Technicians reach a camera through the back of a figure's hooded head. Design the removable back. The datum is the neck's top face on the post axis; z up, y to the rear.
- It closes the head behind the plane y = 44, from z = 21 upward, and continues the hood's surface: 76 mm behind the axis at z = 22, 127 mm at z = 127, 86 mm at z = 222, meeting the plane near z = 250. The head is 256 mm wide at z = 127.
- The fixed head offers four M3 screws from its sides at y = 30. Their heads seat at x = ±110, z = 75, looking 25 degrees down, and at x = ±124, z = 142, looking 7 degrees up. The head's material is 9.9 mm thick under them.
- It must pull off straight to the rear, with nothing left across the opening.
- Loads on the head bypass it, but a thumb may press on it anywhere with 100 N.
- Indoors. Two a year.

The surface is doubly curved and must match the head at the seam, so it is printed in PA12 like any one-off shell and painted. The wall is 3.5 mm. A thumb's push from behind goes through the dome to the head's edge at the seam. The two edges only butt, so close to the seam a push from the side or from above is held by the wall's own stiffness and the screwed lugs. Along the bottom the seam lies level, at z = 21: there the head's edge takes a push from above, and one from behind or from the side is left to the wall and the lugs. How far the wall gives under each of these is to be tested.

Screws from the rear would need bosses inside the opening. Instead four lugs reach forward from the seam and slide in under the head's side pads. Each is 14 mm wide and 9 mm thick, turned to the angle of its own screw, and runs 8 mm past the screw's axis. A 4 mm hole takes an M3 insert, so the cover can be removed many times without wearing a plastic thread.

The lug tips have a 1.5 mm lead-in, which lets all four find their places as the cover is pushed on. PA12 prints to about ±0.3 mm at best, so head and cover together may be 0.6 mm out, and lugs only 0.1 mm clear of the pads could overlap them by 0.5 mm and jam. They are therefore drawn 0.7 mm clear, which leaves 0.1 mm at that scatter. Left empty, the gap would be drawn shut by the screws, and the cover's edge pulled out of line with the head's. So at the first fitting polyester tape is laid on each lug's outer face and over its lead-in, layer on layer, until the lug just slides in with the cover's edge held in line with the head's, and is pierced for the screw. Paint is kept off these faces. With the side screws out, the whole cover comes away to the rear and its lugs go with it.

The part in CadQuery (millimetres):

```python
"""Head cover, in its place on the figure: z is measured from the floor, and the neck's top face lies at z = NECK."""

import math
import cadquery as cq

NECK = 1223
CROWN = 1500
CHIN = NECK + 3
HEAD_WALL, FACE_SUNK, FACE_BOW = 3.5, 2, 400
HEAD = [  # the last two columns are the back
    # z, front, hood rim, crease x, crease y, side, side from y, side to y, back x, back y
    (CHIN, 55, 22, 41, -42, 56, -22, 22, 24, 56),
    (1245, 72, 33, 57, -52, 76, -24, 28, 32, 76),
    (1262, 82, 58, 73, -58, 92, -25, 32, 38, 91),
    (1283, 88, 75, 86, -62, 107, -26, 36, 44, 105),
    (1312, 92, 87, 98, -64, 120, -27, 40, 50, 119),
    (1350, 93, 92, 103, -64, 128, -27, 42, 54, 127),
    (1386, 90, 86, 99, -60, 123, -25, 40, 52, 123),
    (1405, 86, 77, 95, -56, 116, -23, 37, 49, 116),
    (1425, 80, 59, 90, -50, 107, -21, 32, 45, 104),
    (1445, 72, 32, 83, -42, 95, -19, 24, 40, 86),
    (1461, 64, 6, 73, -35, 82, -18, 14, 35, 66),
    (1474, 55, 5, 55, -31, 62, -20, 0, 26, 42),
    (1487, 43, 4, 30, -28, 34, -22, -11, 14, 12),
    (CROWN, 28, 2, 5, -25, 6, -23, -21, 3, -18),
]
HEAD_FLOOR, HEAD_CEILING = NECK + 6, 1484
COVER_Y, COVER_Z = 44, 1244  # seam of the rear cover
COVER_SCREW_Y, COVER_SCREWS = 30, [(110, 1298, 25), (124, 1365, -7)]  # on each side: x and z of the head's seat, and how far it looks down
LUG_W, LUG_DEEP, LUG_T = 14, 10.6, 9


def row_at(rows, z):
    """A table's sizes at height z, on fair curves that never overshoot its rows."""
    k = min(max(sum(row[0] < z for row in rows) - 1, 0), len(rows) - 2)
    rates = [[(v - u) / (rows[i + 1][0] - rows[i][0]) for u, v in zip(rows[i], rows[i + 1])] for i in (max(k - 1, 0), k, min(k + 1, len(rows) - 2))]
    h = rows[k + 1][0] - rows[k][0]
    t = (z - rows[k][0]) / h
    if not 0 <= t <= 1:
        return [u + rate * t * h for u, rate in zip(rows[k], rates[1])][1:]
    slope = lambda p, q: 2 * p * q / (p + q) if p * q > 0 else 0
    return [u + t * h * (q * t * (3 - 2 * t) + (1 - t) * ((1 - t) * slope(p, q) - t * slope(q, r))) for u, p, q, r in zip(rows[k], *rates)][1:]


def levels(rows, low, high, step, columns):
    """Heights of a loft's sections: closer together where the outline runs in or out."""
    zs, run = range(low, high + 1), [0]
    sizes = [row_at(rows, z) for z in zs]
    for a, b in zip(sizes, sizes[1:]):
        run.append(run[-1] + math.hypot(1, 2 * max(abs(b[c] - a[c]) for c in columns)))
    count = round(run[-1] / step)
    heights = []
    for k in range(count + 1):
        s = run[-1] * k / count
        i = min(sum(r <= s for r in run), len(zs) - 1)
        heights.append(zs[i] - (run[i] - s) / (run[i] - run[i - 1]))
    return heights


def toward(a, b, length):
    return a + (b - a) * min(length / abs(b - a), 0.45)


def closed_section(points, z):
    """The mirrored outline through the points of its right side: on the skin, corner, on the skin, corner, ...; it closes straight across."""
    right = [cq.Vector(p.real, p.imag, z) for p in points]
    chain = [cq.Vector(-v.x, v.y, z) for v in right[:1:-1]] + [cq.Vector(0, 2 * right[0].y - right[2].y, z)] + right[2:]
    middle = (chain[0] + chain[-1]) * 0.5
    curves = [cq.Edge.makeBezier(chain[k:k + 3]) for k in range(0, len(chain) - 2, 2)]
    return cq.Wire.assembleEdges([cq.Edge.makeLine(middle, chain[0]), *curves, cq.Edge.makeLine(chain[-1], middle)])


def head_points(z):
    """Half of the head's section as x + jy, from the middle of the face to the middle of the back."""
    front, rim, crease_x, crease_y, side, side_from, side_to, back_x, back_y = row_at(HEAD, z)
    on_face = lambda x: complex(x, x * x / (2 * FACE_BOW) - front)
    corners = [on_face(rim), complex(crease_x, crease_y), complex(side, side_from), complex(side, side_to), complex(back_x, back_y), 1j * back_y]
    edge = rim - min(2, rim * 0.45)
    chain = [-1j * front, complex(edge / 2, -front), on_face(edge), corners[0], toward(corners[0], corners[1], 3)]
    for before, corner, after, soft in zip(corners, corners[1:], corners[2:], (5, 30, 40, 40)):
        start = toward(corner, before, soft)
        chain += [(chain[-1] + start) / 2, start, corner, toward(corner, after, soft)]
    return chain


def inset(points_at, z, wall, outs):
    """The section's points, moved in against their outward directions by a wall that is measured square to the sloping skin."""
    near = [(wall * math.cos(t), points_at(z + wall * math.sin(t))) for t in (k * math.pi / 40 for k in range(-19, 20))]
    return [p - out * max(reach - ((other[k] - p) * out.conjugate()).real / abs(out) for reach, other in near) for k, (p, out) in enumerate(zip(points_at(z), outs))]


def head_section(z, wall):
    points = head_points(z)
    if wall:
        middle = 0.5j * (points[0].imag + points[-1].imag)
        points = inset(head_points, z, wall, [(p - middle) / abs(p - middle) for p in points])
        points = [p + 1j * FACE_SUNK * min(max((8 - k) / 3, 0), 1) for k, p in enumerate(points)]
    return closed_section(points, z)


def head_body(wall=0.0):
    low, high = (HEAD_FLOOR, HEAD_CEILING) if wall else (CHIN, CROWN)
    return cq.Workplane(obj=cq.Solid.makeLoft([head_section(z, wall) for z in levels(HEAD, low, high, 18, (0, 1, 4, 8))]))


def cover_screw_planes():
    """Under each head of the cover's screws: z out of the head, x to the back."""
    return [
        cq.Plane(
            origin=(s * x, COVER_SCREW_Y, z),
            xDir=(0, 1, 0),
            normal=(s * math.cos(math.radians(down)), 0, -math.sin(math.radians(down))),
        )
        for s in (-1, 1)
        for x, z, down in COVER_SCREWS
    ]


def cover_zone():
    return cq.Workplane("XY", origin=(-150, COVER_Y, COVER_Z)).box(300, 120, 300, centered=False)


reach = COVER_Y - COVER_SCREW_Y
lug_places = [cq.Location(plane) * cq.Location((0, 0, -LUG_DEEP)) for plane in cover_screw_planes()]

# the roots of the cover's lugs stay solid
root = cq.Workplane("XY", origin=(reach, 0, -LUG_T)).box(45, LUG_W, LUG_T, centered=(False, True, False))
room = head_body(HEAD_WALL)
for place in lug_places:
    room = room.cut(root.val().moved(place))

# about its screw, with a lead-in at its tip
lug = (
    cq.Workplane("XZ")
    .polyline([(reach, 0), (-5, 0), (-8, -1.5), (-8, -LUG_T), (reach, -LUG_T)])
    .close()
    .extrude(LUG_W / 2, both=True)
    .faces(">Z")
    .workplane(origin=(0, 0, 0))
    .hole(4)  # for an M3 insert
)

cover = head_body().intersect(cover_zone()).cut(room)
for place in lug_places:
    cover = cover.union(lug.val().moved(place))

result = cover
```
